A desk robot wears a blue lightning bolt on its mint chest, as a raised emblem that mustn't push in or fall out. It fills an opening in the 1.6 mm chest wall, which runs 0.1 mm outside the outline through these corners, each rounded by 0.3 mm (x to the robot's left, z up, in mm from the middle of the torso's underside): (-11.7, 38.5), (-6.8, 38.5), (-10.3, 27.5), (-5.5, 27.5), (-9, 14.5), (8.2, 32), (3.8, 32), (8, 43.5), (3.8, 43.5), (8.5, 54.5), (-6, 54.5). A battery lies 1.2 mm behind the wall and mustn't be touched; 100 are needed a year, for indoor use.

The emblem has to go in from behind, so that a finger can't pull it out and the joint stays hidden. I print it in blue PLA, which needs no paint.

The body follows the given corners, rounded by 0.3 mm. It passes through the 1.6 mm wall and stands 1.8 mm proud, enough to read as a raised badge. Its front edge is rounded by 0.25 mm.

Behind the wall a flange runs all round, 1 mm wider than the body. Less the 0.1 mm gap, that leaves a 0.9 mm band for glue, which holds against a push, while a pull from outside draws the flange against the wall. The flange is 0.8 mm thick, so 0.4 mm stays free in front of the battery.

It prints with the flange on the bed. Each step above is narrower than the one below, so it needs no support.

The part in CadQuery (millimetres):

```python
"""Lightning bolt. x is the brief's x and y is its z, from the same datum; here z points out of the chest, and z = 0 is the inside of its wall."""

import cadquery as cq

wall = 1.6
flange_t, flange_w = 0.8, 1  # the flange behind the chest wall: thickness, and width beyond the body
bolt_points = [(-11.7, 38.5), (-6.8, 38.5), (-10.3, 27.5), (-5.5, 27.5), (-9, 14.5), (8.2, 32), (3.8, 32), (8, 43.5), (3.8, 43.5), (8.5, 54.5), (-6, 54.5)]
bolt_proud = 1.8


def bolt_outline():
    outline = cq.Wire.makePolygon([cq.Vector(x, y, 0) for x, y in bolt_points], close=True)
    outline = outline.fillet2D(0.3, outline.Vertices())
    return cq.Workplane("XY").add(outline).toPending()


bolt = bolt_outline().extrude(wall + bolt_proud).faces(">Z").edges().fillet(0.25)
flange = bolt_outline().offset2D(flange_w).extrude(-flange_t)

result = bolt.union(flange)
```
